This part carries a 1.5 kW servo motor on its machine and holds the front bearing. Stations run from the mounting face into the motor.

- Machine: 130 mm square face, pilot 110 h7 standing 6 mm forward, four M8 screws on a 145 circle at 45°, heads behind.
- Bearing: 62 outside, from 7 to 23.
- Bearing cap: 99.8 across, its back at 2, three M5 on an 88 circle from 30°.
- Frame: end face at 14, bore 122, four M6 threads on a 134 circle from 30°. A 4 mm pin stands 3.5 out at 60° on that circle. The frame is notched 42 from the middle at each corner, but no deeper than a round 129.8 across.
- Winding: starts at 24, between radii 39 and 54. The shaft's collar is 38 across; behind it, from 28, turns a balancing ring 64 across.

The bearing gets 1180 N across and 362 N rearward; the frame reacts 14.3 N m. The frame joint must keep out water jets. 6000 a year.

Bearing seat, pilot and frame register must share one axis, so all three are turned on one piece. At 6000 a year a die-cast A380 blank pays, and machining is limited to the fits, joint faces and holes.

The bearing sits in a hub with a wall of about 4.5 mm, against a shoulder at 23 that takes the rearward push. The hub ends at 26, inside the winding and 2 mm short of the balancing ring. A 3 mm web and six ribs, 3 mm thick and 10 high, tie it to the spigot.

The ears are 13 mm thick, and pockets cored from behind keep the corners from becoming solid lumps. Bosses remain round the bolts. The frame's screw heads sink into 7.5 mm counterbores, clear of the machine.

The spigot is 121.96 across and 6 long. Its gland is 2.7 wide and leaves 1.55 mm to the frame's bore, which squeezes a 2 mm O-ring by 22%. A 4.3 mm hole takes the pin.

The part in CadQuery (millimetres):

```python
"""Front bracket."""

from math import cos, radians, sin, tan
import cadquery as cq

STOCK = 0.5  # left on castings for machining
DRAFT = 1.0
LEAD_IN = 0.5
TAP_DRILL = {3: 2.5, 4: 3.3, 5: 4.2, 6: 5.0}
PITCH = {3: 0.5, 4: 0.7, 5: 0.8, 6: 1.0}
CLEARANCE = {3: 3.4, 4: 4.5, 5: 5.5, 6: 6.6}
FLANGE, FLANGE_CORNER_D, CORNER_BLEND, EAR_T = 130, 165, 3, 13
PILOT_D, PILOT_PLAY, PILOT_H = 110, 0.02, 6
MOUNT_PCD, MOUNT_D = 145, 9
TIE_PCD, TIE_ANGLE, TIE_BORE_D, TIE_BORE_DEPTH = 134, 30, 11, 7.5
DOWEL_ANGLE = 60
DOWEL_D = 4
DOWEL_HOLE_D = 4.3
DOWEL_HOLE_DEPTH = 4
FRONT_WEB_AT, FRONT_HUB_R, FRONT_HUB_END, FRONT_LIP_R = 5, 35.5, 26, 27
FRONT_RIB_H, FRONT_BOSS_H, FRONT_BOSS_D, CAP_THREAD, RIB_T = 10, 13, 10.5, 11, 3
RIM_T, CORNER_POCKET_FROM, CORNER_FLOOR_AT = 2.6, 15, 4
FRAME_AT = 14
NOTCH, EDGE_CHAMFER = 42, 2
FRONT_REGISTER_D = 122
SPIGOT_L = 6
SPIGOT_WALL = 3.5
SPIGOT_PLAY = 0.04
GLAND_W = 2.7
GLAND_DEPTH = 1.55
CAP_D = 100
CAP_BACK_AT = 2
CAP_PCD = 88
CAP_ANGLE = 30
FRONT_BEARING, FRONT_BEARING_AT = (30, 62, 16, 40), 7
FRONT_SHOULDER_AT = FRONT_BEARING_AT + FRONT_BEARING[2]
SEAT_PLAY = 0.02


def polar(radius, angle):
    return radius * cos(radians(angle)), radius * sin(radians(angle))


def bolt_circle(pcd, count, start):
    return [polar(pcd / 2, start + k * 360 / count) for k in range(count)]


MOUNT_HOLES = bolt_circle(MOUNT_PCD, 4, 45)
TIE_HOLES = bolt_circle(TIE_PCD, 4, TIE_ANGLE)
DOWEL_HOLE = polar(TIE_PCD / 2, DOWEL_ANGLE)
CAP_HOLES = bolt_circle(CAP_PCD, 3, CAP_ANGLE)


def half_section(points, rounds=()):
    """A section to revolve, through (radius, z) points; rounds are (point, fillet radius)."""
    section = cq.Sketch().polygon([*points, points[0]])
    for point, radius in rounds:
        section = section.reset().vertices(cq.NearestToPointSelector((*point, 0))).fillet(radius)
    return cq.Workplane("XZ").placeSketch(section.reset())


def discs(points, diameter, z):
    return cq.Workplane("XY", origin=(0, 0, z)).pushPoints(points).circle(diameter / 2)


def blind_hole(diameter, depth):
    """A drilled hole with its point, from z = 0 downward."""
    r = diameter / 2
    return half_section([(0, 0), (r, 0), (r, -depth), (0, -depth - r * tan(radians(20)))]).revolve()


def tapped_hole(size, depth):
    """A blind thread, drilled two pitches deeper."""
    thread = cq.Workplane("XY").circle(size / 2).extrude(-depth)
    return thread.union(blind_hole(TAP_DRILL[size], depth + 2 * PITCH[size]))


def body_outline():
    """The motor's square, notched at the corners for the mounting bolts."""
    plane = cq.Workplane("XY", origin=(0, 0, EAR_T))
    bar = plane.rect(FLANGE, 2 * NOTCH).extrude(SPIGOT_L).edges("|Z").chamfer(EDGE_CHAMFER)
    return (
        bar.union(bar.rotate((0, 0, 0), (0, 0, 1), 90))
        .union(plane.circle(FLANGE / 2 - 0.1).extrude(SPIGOT_L))
        .edges("|Z")
        .fillet(2)
    )


def spigot_path(register_d):
    """A spigot's turned outside with its O-ring gland, as (radius, height over the joint face), from the tip down."""
    r, floor = (register_d - SPIGOT_PLAY) / 2, register_d / 2 - GLAND_DEPTH
    near, far = (SPIGOT_L - GLAND_W) / 2, (SPIGOT_L + GLAND_W) / 2
    return [(r - LEAD_IN, SPIGOT_L), (r, SPIGOT_L - LEAD_IN), (r, far), (floor, far), (floor, near), (r, near), (r, 0)]


def corner_pockets():
    """The flange's corners are cored from behind, round the bosses of bolts, screws and dowel"""
    mouth = FRAME_AT + 1
    slot_w = DOWEL_D + RIB_T
    pockets = (
        cq.Sketch()
        .rect(FLANGE - 2 * RIM_T, FLANGE - 2 * RIM_T)
        .circle(MOUNT_PCD / 2 + 3, mode="i")
        .circle(FRONT_REGISTER_D / 2 + 1, mode="s")
        .rect(2 * FLANGE, 2 * CORNER_POCKET_FROM, mode="s")
        .rect(2 * CORNER_POCKET_FROM, 2 * FLANGE, mode="s")
        .rect(2 * FLANGE, RIM_T, 45, mode="s")
        .rect(2 * FLANGE, RIM_T, 135, mode="s")
        .parray(MOUNT_PCD / 2, 45, 360, 4)
        .circle(MOUNT_D / 2 + RIB_T, mode="s")
        .reset()
        .parray(TIE_PCD / 2, TIE_ANGLE, 360, 4)
        .circle(TIE_BORE_D / 2 + 1.5, mode="s")
        .reset()
        .push([DOWEL_HOLE])
        .slot(6 * DOWEL_D - slot_w, slot_w, DOWEL_ANGLE, mode="s")
        .reset()
        .clean()
        .vertices()
        .fillet(0.9)
        .reset()
    )
    # Drawn upside down, so that the cores narrow from the mouth to the floor
    return (
        cq.Workplane("XY", origin=(0, 0, -mouth))
        .placeSketch(pockets)
        .extrude(mouth - CORNER_FLOOR_AT, taper=3)
        .mirror("XY")
    )


def cast_front_bracket():
    spigot, seat = FRONT_REGISTER_D / 2, FRONT_BEARING[1] / 2 - STOCK
    wall, tip = spigot - SPIGOT_WALL, FRAME_AT + SPIGOT_L
    hub_root, wall_root = (FRONT_HUB_R + 0.8, FRONT_WEB_AT), (wall - 0.4, FRONT_WEB_AT)
    outline = (
        cq.Sketch()
        .rect(FLANGE, FLANGE)
        .circle(FLANGE_CORNER_D / 2, mode="i")
        .vertices()
        .fillet(CORNER_BLEND)
        .reset()
    )
    casting = (
        cq.Workplane("XY", origin=(0, 0, -STOCK))
        .placeSketch(outline)
        .extrude(FRAME_AT + 2 * STOCK, taper=DRAFT)
    )
    notches = cq.Workplane("XY", origin=(0, 0, EAR_T)).circle(FLANGE).extrude(SPIGOT_L).cut(body_outline())
    casting = casting.cut(notches).cut(cq.Workplane("XY").circle(wall + 1).extrude(2 * FRAME_AT, both=True))
    casting = casting.union(half_section([
        (FRONT_LIP_R + 0.2, FRONT_HUB_END), (FRONT_HUB_R, FRONT_HUB_END), hub_root, wall_root, (wall, tip),
        (spigot + STOCK, tip), (spigot + 0.7, FRAME_AT + STOCK), (spigot + 0.7, -STOCK),
        (PILOT_D / 2 + 0.7, -STOCK), (PILOT_D / 2 + STOCK, -PILOT_H - STOCK), (CAP_D / 2 - 0.4, -PILOT_H - STOCK),
        (CAP_D / 2 - 0.8, CAP_BACK_AT - STOCK), (seat + 0.2, CAP_BACK_AT - STOCK), (seat - 0.4, FRONT_SHOULDER_AT - STOCK),
        (FRONT_LIP_R, FRONT_SHOULDER_AT - STOCK)], [(hub_root, 1.5), (wall_root, 1)]).revolve())
    casting = casting.cut(corner_pockets())
    # Ribs and the bosses for the cap's screws
    ribs = (
        cq.Workplane("XY", origin=(0, 0, FRONT_WEB_AT))
        .polarArray((FRONT_HUB_R + wall) / 2, 0, 360, 6)
        .rect(wall - FRONT_HUB_R + 2, RIB_T)
        .extrude(FRONT_RIB_H, taper=3)
    )
    casting = casting.union(ribs).union(discs(CAP_HOLES, FRONT_BOSS_D, FRONT_WEB_AT).extrude(FRONT_BOSS_H, taper=2))
    # Cored leads for the drills
    return (
        casting.cut(discs(MOUNT_HOLES, MOUNT_D - 0.5, -STOCK).extrude(EAR_T + STOCK, taper=2))
        .cut(discs(TIE_HOLES, TIE_BORE_D - 0.6, -STOCK).extrude(TIE_BORE_DEPTH, taper=3))
        .cut(discs(CAP_HOLES, TAP_DRILL[5] - 0.5, CAP_BACK_AT - STOCK).extrude(9, taper=3))
    )


pilot, recess, seat = (PILOT_D - PILOT_PLAY) / 2, CAP_D / 2, (FRONT_BEARING[1] + SEAT_PLAY) / 2
bracket = cast_front_bracket()
# Mounting face, pilot, recess for the cap and bearing seat 62 H7
bracket = bracket.cut(half_section([
    (FLANGE, 0), (pilot, 0), (pilot, 1 - PILOT_H), (pilot - 1, -PILOT_H), (recess + 0.3, -PILOT_H), (recess, 0.3 - PILOT_H),
    (recess, CAP_BACK_AT), (seat + LEAD_IN, CAP_BACK_AT), (seat, CAP_BACK_AT + LEAD_IN), (seat, FRONT_SHOULDER_AT),
    (0, FRONT_SHOULDER_AT), (0, -2 * PILOT_H), (FLANGE, -2 * PILOT_H)]).revolve())
bracket = bracket.cut(half_section(
    [(r, FRAME_AT + h) for r, h in [*spigot_path(FRONT_REGISTER_D), (FLANGE, 0), (FLANGE, SPIGOT_L)]]).revolve())
bracket = (
    bracket.cut(discs(MOUNT_HOLES, MOUNT_D, 0).extrude(2 * FRAME_AT, both=True))
    .cut(discs(TIE_HOLES, CLEARANCE[6], 0).extrude(2 * FRAME_AT))
    .cut(discs(TIE_HOLES, TIE_BORE_D, 0).extrude(TIE_BORE_DEPTH))
)
cap_thread = tapped_hole(5, CAP_THREAD).rotate((0, 0, 0), (1, 0, 0), 180)
for x, y in CAP_HOLES:
    bracket = bracket.cut(cap_thread.translate((x, y, CAP_BACK_AT)))
bracket = bracket.cut(blind_hole(DOWEL_HOLE_D, DOWEL_HOLE_DEPTH).translate((*DOWEL_HOLE, FRAME_AT)))

result = bracket
```
